Liquid tank of a crop spraying drone, lifted out and carried by hand. Datum: z 0 at the tops of its support pads, x right, y forward, mm.
- Holds 16 L of spray mix, 157 N.
- Eight pads, 20 mm across, at x ±103; y 64.5, 42.5, -1.5 and -23.5.
- Between them it may hang through an opening, x ±90 and y -62 to 94, lined with soft pads.
- A cover in front slopes up and forward from (y 94, z 0) to (y 153, z 112). The battery stands behind y -62.
- Two separate filler necks sit on axes through (±116,20.5,152), leaning out 34°; flange 113, spigot 103.
- Outlet: downward at (0,20.5,-423), for a screwed cap on a 46 mm thread, pitch 5, 24 long. It must drain fully.
- Two feet are joined under the floor, x 50 to 86 each side.
- Gloved hands; top below z 300.
- Sun, pesticides, knocks. 2,000 a year.

A large hollow body for pesticides, at 2,000 a year, is a case for blow moulding in HDPE. The wall is 2.5 mm.

Shoulders 303 mm wide rest on the pads. Below them a belly of 176 × 148 mm hangs through the opening, which keeps much of the liquid low. Its flat sides would bulge against the opening, so seven grooves, 7 mm deep and 58 apart, hoop it. The floor falls to the outlet from all sides, by 10° across and 4° fore and aft, so the mix runs to it. The shoulders fall to the belly: their undersides are tilted 3° about the pads' line at x ±103, which puts them 0.8 mm lower at the belly and 2.5 mm higher at the outer edge. Level across, each would be a ledge inside, some 60 mm wide, on which mix stays, and the tank would not drain fully.

The handle is blown with the body. Its opening, 97 × 50 mm, takes a gloved hand. The mould parts at y 20.5, through handle, outlet and both neck seats, and the faces draft 1° from there.

Filler threads need closer sizes than blowing gives, so the tank only offers flat collars. They come out closed and are routed open to 103.4 mm for the spigots. The outlet's coarse thread is blown.

The part in build123d (millimetres):

```python
"""Tank."""

from functools import cache
from math import cos, radians, sin, tan
from build123d import *

LOW_Z = 540
PITCH = 5
FLANK = 30
LOW_DECK = LOW_Z + 37
DECK_T = 2
SKIRT_DRAFT = 2
PAD_T = 5
TANK_Z = LOW_DECK + DECK_T + PAD_T
TANK_WALL, TANK_BLEND, TANK_FILLET, COLLAR_FILLET, HANDLE_FILLET, TANK_PARTING, BLOW_DRAFT = 2.5, 7, 3, 2, 6, 20.5, 1
TANK_HALF, TANK_REAR, TANK_RIDGE, SHOULDER, SHOULDER_SLOPE = 151.5, -58.5, 165, (67, 154), 22  # half width, y of the rear, height of the ridge, x and height of the shoulder's edge, and its slope in degrees
PAD_X, SHOULDER_TILT = 103, 3  # the shoulders' undersides are tilted about the pads' line by this angle, and drain into the belly
WELL_TANK, SUMP, SUMP_SLOPE, SUMP_DRAFT = (88, -57, 91), -423, 10, 4  # the part that hangs through the frame
HOOPS, HOOP_PITCH, HOOP_TOP, HOOP, HOOP_R = 7, 58, -22, (7, 6), 3  # grooves that keep the full belly flat; their depth and floor
NECK_X = 116
NECK_LEAN = 34
NECK_COLLAR = (124, 2.5)
NECK_HOLE = 103.4
NECK_Z = 152  # 16.8 L to the necks' lips: the rated 16 L stand 18 below them
HANDLE_SPAN, HANDLE, HANDLE_R, HANDLE_BEND, HEIGHT = 111, (14, 24), 6, 16, 813  # an opening of 97 x 50 for a gloved hand
OUTLET_D, OUTLET_L = 46, 24
CAP_PITCH, RIDGE, RIDGE_W, RIDGE_TURNS = 5, 2, 1, 2  # the thread of all three necks
RIDGE_START = 3
CAP_TOP = 3.5
SEAL_SQUEEZED = 2
OUTLET_CAP_H = 26
OUTLET_CAP_Z = OUTLET_L + SEAL_SQUEEZED + CAP_TOP - OUTLET_CAP_H


def slope(angle):
    return tan(radians(angle))


def whole(half):
    """A right half's outline, and its mirror image."""
    return [*half, *[(-x, y) for x, y in reversed(half) if x]]


def inset(outline, by):
    """The outline with every side moved inward."""
    corners = [Vector(*p) for p in outline]
    sense = 1 if sum(a.cross(b).Z for a, b in zip(corners, corners[1:] + corners[:1])) > 0 else -1
    moved = []
    for before, here, after in zip(corners[-1:] + corners, corners, corners[1:] + corners[:1]):
        m, n = (Vector(0, 0, sense).cross(side).normalized() for side in (here - before, after - here))
        moved.append(here + (m + n) * (by / (1 + m.dot(n))))
    return [(p.X, p.Y) for p in moved]


def turned(profile, on=Plane.XY):
    """A profile of (radius, height) revolved about the plane's normal."""
    with BuildPart() as body:
        with BuildSketch(Plane(on.origin, on.x_dir, -on.y_dir)):
            Polygon(*profile, align=None)
        revolve(axis=Axis(on.origin, on.z_dir))
    return body.solid()


def post(d, z0, z1, draft=0, at=(0, 0), on=Plane.XY):
    """A round post or hole of diameter d at z0, narrowing to z1 by the draft."""
    centred = Plane(on.from_local_coords((*at, 0)), on.x_dir, on.z_dir)
    return turned([(0, z0), (d / 2, z0), (d / 2 - abs(z1 - z0) * slope(draft), z1), (0, z1)], centred)


def facet(a, b, c, outward=(0, 0, 1)):
    """The plane through three points, facing outward."""
    normal = (Vector(b) - Vector(a)).cross(Vector(c) - Vector(a)).normalized()
    return Plane(a, z_dir=normal if normal.dot(Vector(outward)) > 0 else -normal)


def skirt(a, b, lean=SKIRT_DRAFT, z=0):
    """The wall that rises from side a-b of a clockwise outline, leaning inward."""
    out = Vector(0, 0, 1).cross(Vector(*b) - Vector(*a)).normalized()
    return Plane((*a, z), z_dir=out + Vector(0, 0, slope(lean)))


def both_sides(*planes):
    return [Plane((side * p.origin.X, p.origin.Y, p.origin.Z), z_dir=(side * p.z_dir.X, p.z_dir.Y, p.z_dir.Z)) for p in planes for side in (1, -1)]


def crowned(origin, normal, draft):
    """A face along y as two planes, drafted both ways from a parting through its origin."""
    return [Plane(origin, z_dir=Vector(normal).normalized() + Vector(0, way * slope(draft), 0)) for way in (1, -1)]


def faceted(planes, sunk=0, blend=0):
    """The convex body behind the planes, each sunk by a depth, with blended edges."""
    with BuildPart() as block:
        Box(1200, 1200, 1600)
        for plane in planes:
            split(bisect_by=plane.offset(-sunk - blend), keep=Keep.BOTTOM)
        if blend:
            offset(amount=blend, kind=Kind.ARC)
    return block.part


def thread_turn(tip_r, tip_w, root_r, start, degrees, crest_at, pitch=PITCH, relief=0):
    """Part of a turn of a right-hand trapezoidal thread about z; at 0 degrees its middle lies at crest_at."""
    root_w = tip_w + 2 * abs(tip_r - root_r) * slope(FLANK)
    section = Face(Wire.make_polygon([(root_r, 0, -root_w / 2), (tip_r + relief, 0, -tip_w / 2), (tip_r, 0, tip_w / 2), (root_r, 0, root_w / 2)]))
    helix = Edge.make_helix(pitch, pitch * degrees / 360, tip_r)
    return Pos(0, 0, crest_at + pitch * start / 360) * Rot(0, 0, start) * Solid.sweep(section, helix, is_frenet=True)


NECKS = [Plane((side * NECK_X, TANK_PARTING, NECK_Z), (side * cos(radians(NECK_LEAN)), 0, -sin(radians(NECK_LEAN))), (side * sin(radians(NECK_LEAN)), 0, cos(radians(NECK_LEAN)))) for side in (1, -1)]
OUTLET = Plane((0, TANK_PARTING, SUMP), (1, 0, 0), (0, 0, -1))


def neck_thread(d, cap_z):
    """The turns of thread on a neck whose cap's mouth comes home at cap_z."""
    return [thread_turn(d / 2, RIDGE_W, d / 2 - RIDGE - 0.3, 0, 360, cap_z + RIDGE_START + turn * CAP_PITCH, CAP_PITCH) for turn in range(RIDGE_TURNS)]


def neck_collar(sunk):
    """The seat of a filler neck, or the room a depth under its skin."""
    r, seat = NECK_COLLAR[0] / 2, NECK_COLLAR[1]
    corners = [(r - 1.5, seat, 7 - sunk), (r + 3, seat - 6, 9 - sunk), (r + 1, -14, 12 - sunk), (r - 33, -60, 0)]
    profile = inset([(-sunk, seat), *[corner[:2] for corner in corners], (-sunk, -60)], sunk)
    with BuildPart() as collar:
        with BuildSketch(Plane.XZ) as section:
            Polygon(*profile[::-1], align=None)
            for at, (*_, radius) in zip(profile[1:], corners):
                if radius:
                    fillet(section.vertices().sort_by_distance(at)[0], radius)
        revolve(axis=Axis.Z)
    return collar.part


def sump_planes(origin):
    """The right half of the tank's floor, which falls to the outlet from all sides."""
    return crowned(origin, (slope(SUMP_SLOPE), 0, -1), SUMP_DRAFT)


def belly_shape(sunk):
    """The part that hangs through the frame, hooped by grooves, or the room a depth under its skin."""
    (half, rear, front), (depth, floor), corner = WELL_TANK, HOOP, 2 * TANK_BLEND - sunk
    outline = whole([(half - abs(y - TANK_PARTING) * slope(BLOW_DRAFT), y) for y in (front, TANK_PARTING, rear)])
    waist = floor / 2 + sunk * slope(22.5)
    with BuildSketch() as girth:
        Polygon(*inset(outline, sunk)[::-1], align=None)
        fillet(girth.vertices(), corner)
    with BuildPart() as groove:
        with BuildSketch(Plane.YZ.shift_origin((0, front - sunk, 0))) as profile:
            flank = [(-depth, waist), (-0.4, waist + depth - 0.4), (0.4, waist + depth + 4), (2, waist + depth + 4)]
            Polygon(*[(y, -z) for y, z in flank], *flank[::-1], align=None)
            fillet(profile.vertices().group_by(Axis.X)[0], HOOP_R + sunk)
            fillet(profile.vertices().filter_by(lambda v: abs(v.X + 0.4) < 0.01), HOOP_R + TANK_WALL - sunk)
        sweep(path=girth.wire())
    with BuildPart() as belly:
        add(faceted([Plane.XY.offset(40), *[skirt(a, b, 0) for a, b in zip(outline, outline[1:] + outline[:1])], *both_sides(*sump_planes((0, TANK_PARTING, SUMP)))], sunk, corner))
        add([Pos(0, 0, HOOP_TOP - k * HOOP_PITCH) * groove.part for k in range(HOOPS)], mode=Mode.SUBTRACT)
    return belly.part


@cache
def tank_shape(sunk):
    """The blown body, parted across y through both collars and the handle, or the room a depth under its skin."""
    nose, cheek, brow = (0, 164.5, 140), (75, 151, 114), (75, 98, SHOULDER[1] - 4)
    roof, shoulder = Vector(TANK_RIDGE - SHOULDER[1], 0, SHOULDER[0]), Vector(slope(SHOULDER_SLOPE), 0, 1).normalized()
    edge, eaves = (SHOULDER[0], TANK_PARTING, SHOULDER[1]), (SHOULDER[0], -38, SHOULDER[1] - 1)
    head = [facet((0, 92.5, 0), nose, cheek, (0, 1, 0)), Plane((0, TANK_REAR, 0), z_dir=(0, -1, 0)), *both_sides(*crowned((PAD_X, TANK_PARTING, 0), (slope(SHOULDER_TILT), 0, -1), BLOW_DRAFT)),
            *both_sides(facet(nose, cheek, (0, 117, TANK_RIDGE - 1)), facet(cheek, brow, (135, 85, 116)), skirt(cheek[:2], (TANK_HALF, 67), 0), skirt((TANK_HALF, -38), (132, TANK_REAR), 0),
                        *crowned((TANK_HALF, TANK_PARTING, 0), (1, 0, 0), BLOW_DRAFT), *crowned(edge, roof, BLOW_DRAFT), *crowned(edge, shoulder, BLOW_DRAFT),
                        Plane(eaves, z_dir=roof.normalized() + Vector(0, -1.7, 0)), Plane(eaves, z_dir=shoulder + Vector(0, -1.5, 0)))]
    top, leg = HEIGHT - TANK_Z - HANDLE[0] / 2, HANDLE_SPAN / 2
    with BuildPart() as handle:
        with BuildLine(Plane.XZ.offset(-TANK_PARTING)) as path:
            FilletPolyline((-leg, SHOULDER[1] - 15), (-leg, top), (leg, top), (leg, SHOULDER[1] - 15), radius=HANDLE_BEND)
        with BuildSketch(Plane((-leg, TANK_PARTING, SHOULDER[1] - 15))):
            RectangleRounded(*[size - 2 * sunk for size in HANDLE], HANDLE_R - sunk)
        sweep(path=path.line)
    limbs = [(handle.part, HANDLE_FILLET), *[(on * neck_collar(sunk), COLLAR_FILLET) for on in NECKS], (belly_shape(sunk), TANK_FILLET),
             (post(OUTLET_D - 2 * (RIDGE + sunk), -25, OUTLET_L, on=OUTLET), TANK_FILLET)]
    with BuildPart() as shape:
        add(faceted(head, sunk, TANK_BLEND - sunk))
        for limb, radius in limbs:
            add(limb)
            fillet(shape.edges(Select.NEW), radius + sunk)
    return shape.part


def tank_outside():
    with BuildPart() as body:
        add(tank_shape(0))
        for turn in neck_thread(OUTLET_D, OUTLET_CAP_Z):
            add(OUTLET * turn)
    return body.part


with BuildPart() as tank:
    add(tank_outside())
    add(tank_shape(TANK_WALL), mode=Mode.SUBTRACT)
    add([post(NECK_HOLE, NECK_COLLAR[1] + 1, NECK_COLLAR[1] - 2 * TANK_WALL, on=on) for on in NECKS], mode=Mode.SUBTRACT)

result = tank.part
```
